The middle housing of a model-aircraft servo (30,000 a year) sits between a cover at z 3.3 and a top case at z 18.3, 14×29 mm inside; all are 31×16 mm outside. From the underside's centre, y toward the output, it carries a 13 mm motor, face at z 15.3, with a 4 mm bush at y −7.95; a 1.48 mm gear pin at y −0.9 from z 15.6, its 12.1 mm gear at z 17.1–18.3; a bridge on z 16.8 with 1.82 mm pegs at (±4.3, −8.05); and a 4 mm bore bearing at y 7.5, z 19.9–22.4, side load 107 N. Below hang a 9.5×4.2 mm sensor, face at z 15.7, its 2 mm shaft upward and screw at (4.2, 1.9), and a 13.6 mm board, top at z 6.5; four 1.6 mm screws pass at (±5.85, ±13.35), and a 5.4×2.8 mm lead grommet straddles the lower joint in the end wall at y 15.5.

Everything here is located from one 1.1 mm deck, so I mould deck and walls together in PBT-GF30, cored from both ends. The pin gets a 1.47 mm seat that grips it, the motor bush a 4.01 mm hole. The motor pocket opens downward by 0.5° for its core, and the screw holes widen the other way, which keeps the wall between them even.

The bearing rides on a hollow post with a 2.2 mm hole for the sensor shaft. At the root of the 4 mm seat, 107 N × 1.25 mm gives about 23 MPa. Below it the post thickens to 5.2 mm, with three gussets to the walls. The gear reaches y 5.13 and would cut into a round foot, so a flat at y 5.45 lets it pass.

One peg hole is round and the other a short slot, so peg spacing can vary. A lip 0.7 mm high locates the top case with 0.03 mm a side. Ledges stop the board 0.25 mm above its top face.

CAD program (FreeCAD, mm):

```python
"""Middle case."""

import math
import FreeCAD as App
import Part
from FreeCAD import Vector

LENGTH, WIDTH, HEIGHT = 31, 16, 30.7
WALL, CORNER_R, DRAFT = 1, 1, 0.5
LOWER_SEAM = 3.3
UPPER_SEAM = 18.3
DECK_UNDER, DECK_TOP = 15.7, 16.8
LIP_T, LIP_H, LIP_PLAY, ROOT_R = 0.6, 0.7, 0.03, 0.3
SCREW_X = 5.85
SCREW_Y = 13.35
SCREW_D = 1.6
SCREW_PILOT = 1.28
SCREW_GUIDE = 1.75
TOP_POST_R = 1.4
MIDDLE_POST_R = 1.7
PIN_BOSS_D, LEAD_IN, SEAT_MOUTH = 3.6, 0.3, 0.2
PIN_PRESS = 0.01
SEAT_PLAY = 0.01
RIB_T, PARTITION_Y = 0.8, 3.8
FINE_MODULE, OUTPUT_MODULE = 0.3, 0.4  # 0.3 is the finest hob
# Gears as (module, teeth)
MOTOR_PINION, FIRST_WHEEL = (FINE_MODULE, 8), (FINE_MODULE, 39)
SECOND_PINION, THIRD_WHEEL = (FINE_MODULE, 9), (FINE_MODULE, 32)
THIRD_PINION, OUTPUT_WHEEL = (OUTPUT_MODULE, 10), (OUTPUT_MODULE, 32)


def centres(a, b):
    return a[0] * (a[1] + b[1]) / 2


OUTPUT_Y = 7.5
LONG_PIN_Y = OUTPUT_Y - centres(THIRD_PINION, OUTPUT_WHEEL)
SHORT_PIN_Y = LONG_PIN_Y - centres(SECOND_PINION, THIRD_WHEEL)
MOTOR_Y = LONG_PIN_Y - centres(MOTOR_PINION, FIRST_WHEEL)
LONG_BORE = 1.5
BORE_PLAY = 0.02
LONG_PIN_D = LONG_BORE - BORE_PLAY
LONG_PIN_Z = 15.6
GEAR_GAP = 0.4
FIRST_FACE = 1.2
SECOND_FACE = 1.2
FIRST_Z = 17.1
SECOND_Z = FIRST_Z + FIRST_FACE + GEAR_GAP
THIRD_Z = SECOND_Z + SECOND_FACE + GEAR_GAP
OUTPUT_Z = THIRD_Z + GEAR_GAP
PEG_X = 4.3
PEG_Y = -1
PEG_D = 1.8
PEG_SLOT = 0.3
LOWER_BEARING = (4, 9, 2.5)
SKIRT_H = 0.8
LOWER_BEARING_Z = OUTPUT_Z - SKIRT_H
JOURNAL_FOOT_D, JOURNAL_FLAT, GUSSET_Z = 5.2, 2.05, LOWER_BEARING_Z - GEAR_GAP
MOTOR_D = 13
MOTOR_FACE_Z = 15.3
MOTOR_BUSH_D = 4
MOTOR_PLAY = 0.04
POT_D = 9.5
POT_H = 4.2
POT_SHAFT_D = 2
POT_EAR_X, POT_EAR_Y, POT_EAR_T, POT_SCREW_L = 4.2, -5.6, 1, 4
POT_COLLAR_H = 2
BOARD_T = 0.8
BOARD_Z = 5.7
BOARD_PLAY = 0.25
LEDGE_X, LEDGE_Y = 6.1, (OUTPUT_Y + POT_EAR_Y, 9.6)
NECK_W = 5.4
NECK_H = 2.8
SCREWS = [(sx * SCREW_X, sy * SCREW_Y) for sx in (-1, 1) for sy in (-1, 1)]
ROOM_W, ROOM_L = WIDTH - 2 * WALL, LENGTH - 2 * WALL
QUADRANTS = [(1, 1), (-1, 1), (-1, -1), (1, -1)]


def draft_inset(height):
    """How far a drafted wall leans in over a height."""
    return height * math.tan(math.radians(DRAFT))


def line(a, b):
    return Part.LineSegment(a, b).toShape()


def case_outline(z, inset=0.0):
    """The outside of the case at height z: a rounded rectangle."""
    w, l, r = WIDTH / 2 - inset, LENGTH / 2 - inset, CORNER_R - inset
    k = r * (1 - math.sqrt(0.5))
    corners = []
    for sx, sy in QUADRANTS:
        corner = [
            Vector(sx * w, sy * (l - r), z),
            Vector(sx * (w - k), sy * (l - k), z),
            Vector(sx * (w - r), sy * l, z),
        ]
        if sx * sy < 0:
            corner.reverse()
        corners.append(corner)
    edges = []
    for i, (a, b, c) in enumerate(corners):
        edges += [line(corners[i - 1][-1], a), Part.Arc(a, b, c).toShape()]
    return Part.Wire(edges)


def room_outline(z, post_r, inset=0.0):
    """The inside of a case part at height z: a rectangle less the four screw posts."""
    w, l, r = ROOM_W / 2 - inset, ROOM_L / 2 - inset, post_r + inset
    k = r * math.sqrt(0.5)
    corners = []
    for sx, sy in QUADRANTS:
        corner = [
            Vector(sx * w, sy * (SCREW_Y - r), z),
            Vector(sx * SCREW_X, sy * (SCREW_Y - r), z),
            Vector(sx * (SCREW_X - k), sy * (SCREW_Y - k), z),
            Vector(sx * (SCREW_X - r), sy * SCREW_Y, z),
            Vector(sx * (SCREW_X - r), sy * l, z),
        ]
        if sx * sy < 0:
            corner.reverse()
        corners.append(corner)
    edges = []
    for i, (a, b, c, d, e) in enumerate(corners):
        edges += [line(corners[i - 1][-1], a), line(a, b), Part.Arc(b, c, d).toShape(), line(d, e)]
    return Part.Wire(edges)


def drafted_room(z0, z1, post_r):
    """The same as a solid that narrows from z0 to z1, as its core needs."""
    room = Part.makeLoft([room_outline(z0, post_r), room_outline(z1, post_r, draft_inset(z1 - z0))], True, True)
    return room.makeFillet(ROOT_R, [e for e in room.Edges if e.CenterOfMass.z > z1 - 0.01])


def drafted_block(x0, x1, y0, y1, bottom):
    """A block that hangs from the deck and narrows down to its bottom."""
    wires = []
    for z in (DECK_UNDER, bottom):
        d = draft_inset(DECK_UNDER - z)
        a, b, c, e = x0 + d, x1 - d, y0 + d, y1 - d
        wires.append(Part.makePolygon([Vector(a, c, z), Vector(b, c, z), Vector(b, e, z), Vector(a, e, z), Vector(a, c, z)]))
    return Part.makeLoft(wires, True, True)


def notch_outline(y, height=NECK_H):
    """The opening for the lead's grommet, half in the middle case and half in the cover."""
    points = [(-NECK_W / 2, 0), (-NECK_W / 2 + 0.1, -height / 2), (NECK_W / 2 - 0.1, -height / 2), (NECK_W / 2, 0), (NECK_W / 2 - 0.1, height / 2), (-NECK_W / 2 + 0.1, height / 2)]
    return Part.Face(Part.makePolygon([Vector(x, y, LOWER_SEAM + z) for x, z in points + points[:1]]))


ledge_z, partition_z = BOARD_Z + BOARD_T + BOARD_PLAY, BOARD_Z - 0.2
motor_r = (MOTOR_D + MOTOR_PLAY) / 2
case = Part.makeLoft([case_outline(LOWER_SEAM), case_outline(UPPER_SEAM, draft_inset(UPPER_SEAM - LOWER_SEAM))], True, True)
case = case.cut(drafted_room(LOWER_SEAM, DECK_UNDER, MIDDLE_POST_R))
case = case.cut(notch_outline(LENGTH / 2 - 2 * WALL).extrude(Vector(0, 4 * WALL, 0)))

# Gear deck inside a lip that locates the top case
lip = Part.Face(room_outline(UPPER_SEAM, TOP_POST_R, LIP_PLAY)).extrude(Vector(0, 0, LIP_H))
lip = lip.makeChamfer(0.2, [e for e in lip.Edges if e.CenterOfMass.z > UPPER_SEAM + LIP_H - 0.01])
case = case.fuse(lip).removeSplitter()
case = case.cut(Part.Face(room_outline(DECK_TOP, TOP_POST_R, LIP_PLAY + LIP_T)).extrude(Vector(0, 0, UPPER_SEAM + LIP_H - DECK_TOP)))

# Motor pocket: a curved partition, the two screw posts and a seat ring
partition_h = DECK_UNDER - partition_z
lean = draft_inset(partition_h)
curved = Part.makeCone(motor_r + WALL - lean, motor_r + WALL, partition_h, Vector(0, MOTOR_Y, partition_z))
near, far = MOTOR_Y + PARTITION_Y + 0.3, MOTOR_Y + MOTOR_D
half = Part.Face(Part.makePolygon([
    Vector(-WIDTH / 2, near, DECK_UNDER),
    Vector(-WIDTH / 2, far, DECK_UNDER),
    Vector(-WIDTH / 2, far, partition_z),
    Vector(-WIDTH / 2, near + lean, partition_z),
    Vector(-WIDTH / 2, near, DECK_UNDER),
])).extrude(Vector(WIDTH, 0, 0))
case = case.fuse(curved.common(half)).removeSplitter()
straight = drafted_block(-(ROOM_W + WALL) / 2, (ROOM_W + WALL) / 2, MOTOR_Y + PARTITION_Y, MOTOR_Y + PARTITION_Y + WALL, partition_z)
case = case.fuse(straight).removeSplitter()
motor_face = Vector(0, MOTOR_Y, MOTOR_FACE_Z)
case = case.fuse(Part.makeCylinder(motor_r + 0.3, DECK_UNDER - MOTOR_FACE_Z, motor_face)).removeSplitter()
case = case.cut(Part.makeCylinder(motor_r - RIB_T, DECK_UNDER - MOTOR_FACE_Z, motor_face))
depth = MOTOR_FACE_Z - LOWER_SEAM
case = case.cut(Part.makeCone(motor_r + draft_inset(depth), motor_r, depth, Vector(0, MOTOR_Y, LOWER_SEAM)))
case = case.cut(Part.makeCylinder((MOTOR_BUSH_D + SEAT_PLAY) / 2, DECK_TOP - MOTOR_FACE_Z, motor_face))

# A hole and a slot grip the pegs of the pin bridge
peg_y, peg_r = SHORT_PIN_Y + PEG_Y, PEG_D / 2
case = case.cut(Part.makeCylinder(peg_r, DECK_TOP - DECK_UNDER, Vector(-PEG_X, peg_y, DECK_UNDER)))
left, right = PEG_X - PEG_SLOT / 2, PEG_X + PEG_SLOT / 2
p1, p2 = Vector(left, peg_y - peg_r, DECK_UNDER), Vector(right, peg_y - peg_r, DECK_UNDER)
p3, p4 = Vector(right, peg_y + peg_r, DECK_UNDER), Vector(left, peg_y + peg_r, DECK_UNDER)
slot = Part.Wire([
    line(p1, p2),
    Part.Arc(p2, Vector(right + peg_r, peg_y, DECK_UNDER), p3).toShape(),
    line(p3, p4),
    Part.Arc(p4, Vector(left - peg_r, peg_y, DECK_UNDER), p1).toShape(),
])
case = case.cut(Part.Face(slot).extrude(Vector(0, 0, DECK_TOP - DECK_UNDER)))

# Seat of the long pin, with the first gear's thrust face
case = case.fuse(Part.makeCylinder(PIN_BOSS_D / 2, FIRST_Z - MOTOR_FACE_Z, Vector(0, LONG_PIN_Y, MOTOR_FACE_Z))).removeSplitter()
seat_r = (LONG_PIN_D - PIN_PRESS) / 2
case = case.cut(Part.makeCylinder(seat_r, FIRST_Z - LONG_PIN_Z, Vector(0, LONG_PIN_Y, LONG_PIN_Z)))
case = case.cut(Part.makeCone(seat_r, seat_r + SEAT_MOUTH, LEAD_IN, Vector(0, LONG_PIN_Y, FIRST_Z - LEAD_IN)))

# Journal of the lower bearing: a flat lets the first wheel pass, and three gussets tie it to the walls
foot_h = LOWER_BEARING_Z - DECK_TOP
foot = Part.makeCylinder(JOURNAL_FOOT_D / 2, foot_h, Vector(0, OUTPUT_Y, DECK_TOP))
foot = foot.cut(Part.makeBox(WIDTH, WALL, foot_h, Vector(-WIDTH / 2, OUTPUT_Y - JOURNAL_FLAT - WALL, DECK_TOP)))
case = case.fuse(foot).removeSplitter()
root, end = LOWER_BEARING[0] / 2, (ROOM_W - LIP_T) / 2
profile = [(root, DECK_TOP), (end, DECK_TOP), (end, UPPER_SEAM), (root, GUSSET_Z), (root, DECK_TOP)]
gusset = Part.Face(Part.makePolygon([Vector(x, OUTPUT_Y - RIB_T / 2, z) for x, z in profile])).extrude(Vector(0, RIB_T, 0))
gussets = [gusset.rotated(Vector(0, OUTPUT_Y, 0), Vector(0, 0, 1), angle) for angle in (0, 90, 180)]
case = case.multiFuse(gussets).removeSplitter()
journal_h = LOWER_BEARING[2] - 0.1
journal = Part.makeCylinder((LOWER_BEARING[0] - SEAT_PLAY) / 2, journal_h, Vector(0, OUTPUT_Y, LOWER_BEARING_Z))
journal = journal.makeChamfer(LEAD_IN, [e for e in journal.Edges if e.CenterOfMass.z > LOWER_BEARING_Z + journal_h - 0.01])
case = case.fuse(journal).removeSplitter()

# Collar and screw boss of the potentiometer, ledges of the board
collar_foot = Vector(0, OUTPUT_Y, DECK_UNDER - POT_COLLAR_H)
case = case.fuse(Part.makeCylinder(POT_D / 2 + 0.05 + RIB_T, POT_COLLAR_H, collar_foot)).removeSplitter()
case = case.cut(Part.makeCylinder(POT_D / 2 + 0.05, POT_COLLAR_H, collar_foot))
case = case.cut(Part.makeCylinder(POT_SHAFT_D / 2 + 0.1, HEIGHT - DECK_UNDER, Vector(0, OUTPUT_Y, DECK_UNDER)))
ear_y, boss_h = OUTPUT_Y + POT_EAR_Y, POT_H - POT_EAR_T
boss_foot = Vector(POT_EAR_X, ear_y, DECK_UNDER - boss_h)
boss = Part.makeCone(SCREW_D - draft_inset(boss_h), SCREW_D, boss_h, boss_foot)
web_t = RIB_T - 0.2
web = drafted_block(POT_EAR_X, ROOM_W / 2, ear_y - web_t / 2, ear_y + web_t / 2, DECK_UNDER - boss_h)
case = case.fuse(boss.fuse(web).removeSplitter()).removeSplitter()
case = case.cut(Part.makeCylinder(SCREW_PILOT / 2, POT_SCREW_L - POT_EAR_T + 0.6, boss_foot))
ledges = []
for side in (-1, 1):
    for y in LEDGE_Y:
        x = side * (LEDGE_X + 0.6)
        ledges.append(drafted_block(x - 1.3 / 2, x + 1.3 / 2, y - (RIB_T + 0.1) / 2, y + (RIB_T + 0.1) / 2, ledge_z))
case = case.multiFuse(ledges).removeSplitter()

# The screws' holes widen upward as the motor pocket narrows, which leaves an even wall between them
length = UPPER_SEAM - LOWER_SEAM
for x, y in SCREWS:
    case = case.cut(Part.makeCone(SCREW_GUIDE / 2, SCREW_GUIDE / 2 + draft_inset(length), length, Vector(x, y, LOWER_SEAM)))

result = case
Part.show(result)
```
